Each end of a springy plastic bumper band is held against the steel flank of a driverless vehicle. The band is polycarbonate, 5 mm thick, and would crack if only screw heads pressed on it. We need a part that holds it down properly, 50 a year.

Use the lower screw as the datum. The flank has M6 threads there and 60 above. The band's end reaches from 21 below to 120 above, and lies flat from 52 ahead of the screws, toward the bumper's front, to 33 behind them. A guard rail that stands out further runs past 27 below.

A push of 160 N on the band, up to 500 mm away, pries at its end with 80 N m. The parts are outside and get knocked by trolleys.

The screws' force has to spread over most of the plastic that lies flat. A plain plate does that: 64 mm wide and 141 high, it covers the band's end over its full height, 32 mm to each side of the screws, and stops 6 mm above the guard rail. Of the 85 mm that lie flat, the front 20 stay bare, which keeps the screws in the plate's middle.

The prying sets the thickness. If all 80 N m bears on one edge, the plate bends along the line of its screws, where the two holes leave about 128 mm. At 5 mm thick that is 150 MPa, which S355 takes with more than twice in hand.

It is laser-cut and zinc-plated, since a knock would chip paint at the edges. Corners of 4 mm radius keep its points from digging into the band or into hands. They do nothing for the long edges, which the laser leaves sharp: these must be broken by 0.5 mm all round, on both faces, before plating. The holes are 6.6 mm for M6. The plate is symmetrical from front to back, so the same piece fits both flanks.

The part in OpenSCAD (millimetres):

```openscad
// Bumper clamp. y is the height above the floor, so the lower screw, the brief's datum, is at y = 105; the face on z = 0 lies on the band.

$fn = 96;

BUMPER_Z1 = 225;
BUMPER_NOTCH_Z = 84;
CLAMP_W = 64;
CLAMP_T = 5;
CLAMP_SCREW_Z = [105, 165];
CLEAR_M6 = 6.6;
CORNER_R = 4;

module rect(x0, x1, y0, y1, r) {
    translate([x0 + r, y0 + r])
        offset(r = r)
            square([x1 - x0 - 2 * r, y1 - y0 - 2 * r]);
}

module holes(d, at) {
    for (p = at)
        translate(p)
            circle(d = d);
}

linear_extrude(height = CLAMP_T)
    difference() {
        rect(-CLAMP_W / 2, CLAMP_W / 2, BUMPER_NOTCH_Z, BUMPER_Z1, CORNER_R);
        holes(CLEAR_M6, [for (z = CLAMP_SCREW_Z) [0, z]]);
    }
```
